Vessels in our water bath should not stand on the heated floor. Design a loose support that holds them level and lets warm water rise past them.

The tank's floor is 289 × 139 inside, with 35 mm corners in plan and a 20 mm radius where it meets the walls. The walls lean out 2.5 degrees to a mouth of 302 × 152, 149 above the floor. Vessels are up to 130 across and weigh up to 3 kg together; they may stand anywhere. The support lifts out by hand for washing and must not rock. It lives in water at up to 100 °C. Quantity: 3,000 a year.

Hot water and regular washing point to stainless 304. One 1 mm blank, laser cut and folded, gives plate and legs without a weld.

The plate is 244 × 102 and stands 18 mm high, sized to the flat part of the floor. Its corners are cut, because legs at square corners would ride up the floor radius. It stands on a 56 mm leg at each end and two 25 mm feet on each long side, so a load near any edge still has support under it.

Between the side feet an arch 8 mm high lets water in, and 56 holes of 8 mm let it rise. That leaves flanges 10 mm deep over a 156 mm span. With 30 N in the middle they see 30 × 156 / 4 / 33 = 35 MPa, even without the plate's help. Two 22 mm finger holes serve for lifting.

CAD program (CadQuery, mm):

```python
"""Tray."""

import cadquery as cq

TRAY_L, TRAY_W, TRAY_CUT = 244, 102, 16
TRAY_H, TRAY_LEG, TRAY_FOOT, TRAY_ARCH = 18, 56, 25, 8
TRAY_PITCH, TRAY_COLUMNS, TRAY_ROWS, TRAY_HOLE, FINGER_HOLE = 18, 12, 5, 8, 22
FINGER_X = 3 * TRAY_PITCH
SHEET = 1


def folded(length, height, t, width):
    """A strip bent down at both ends of its length, at an inside radius of t."""
    centered = (True, True, False)
    outer = cq.Workplane("XY").box(length, width, height, centered=centered).edges("|Y and >Z").fillet(2 * t)
    inner = cq.Workplane("XY").box(length - 2 * t, width, height - t, centered=centered).edges("|Y and >Z").fillet(t)
    return outer.cut(inner)


x, y = TRAY_L / 2 - 3 * SHEET, TRAY_W / 2
tray = folded(TRAY_L, TRAY_H, SHEET, TRAY_LEG).union(
    folded(TRAY_W, TRAY_H, SHEET, 2 * (x - TRAY_CUT)).rotate((0, 0, 0), (0, 0, 1), 90)
)

# each long side stands on two feet, and water passes under the arch between them
arch = (
    cq.Workplane("XY")
    .box(2 * (x - TRAY_CUT - TRAY_FOOT), 2 * TRAY_W, 2 * TRAY_ARCH)
    .edges("|Y")
    .fillet(3)
)
tray = tray.cut(arch)
tray = tray.faces("<Z").edges().filter(lambda e: e.Length() < 2 * SHEET).fillet(3)

a, b = (x, TRAY_LEG / 2), (x - TRAY_CUT, y - 3 * SHEET)
corners = (
    cq.Workplane("XY", origin=(0, 0, TRAY_H))
    .polyline([
        a, b, (-b[0], b[1]), (-a[0], a[1]),
        (-a[0], -a[1]), (-b[0], -b[1]), (b[0], -b[1]), (a[0], -a[1]),
    ])
    .close()
    .extrude(-SHEET)
)
tray = tray.union(corners)

finger_holes = (
    cq.Workplane("XY")
    .pushPoints([(-FINGER_X, 0), (FINGER_X, 0)])
    .circle(FINGER_HOLE / 2)
    .extrude(2 * TRAY_H)
)
grid = [
    ((i - (TRAY_COLUMNS - 1) / 2) * TRAY_PITCH, (j - (TRAY_ROWS - 1) / 2) * TRAY_PITCH)
    for i in range(TRAY_COLUMNS)
    for j in range(TRAY_ROWS)
]
holes = (
    cq.Workplane("XY")
    .pushPoints([p for p in grid if p[1] or abs(abs(p[0]) - FINGER_X) > TRAY_PITCH])
    .circle(TRAY_HOLE / 2)
    .extrude(2 * TRAY_H)
)

result = tray.cut(finger_holes).cut(holes)
```
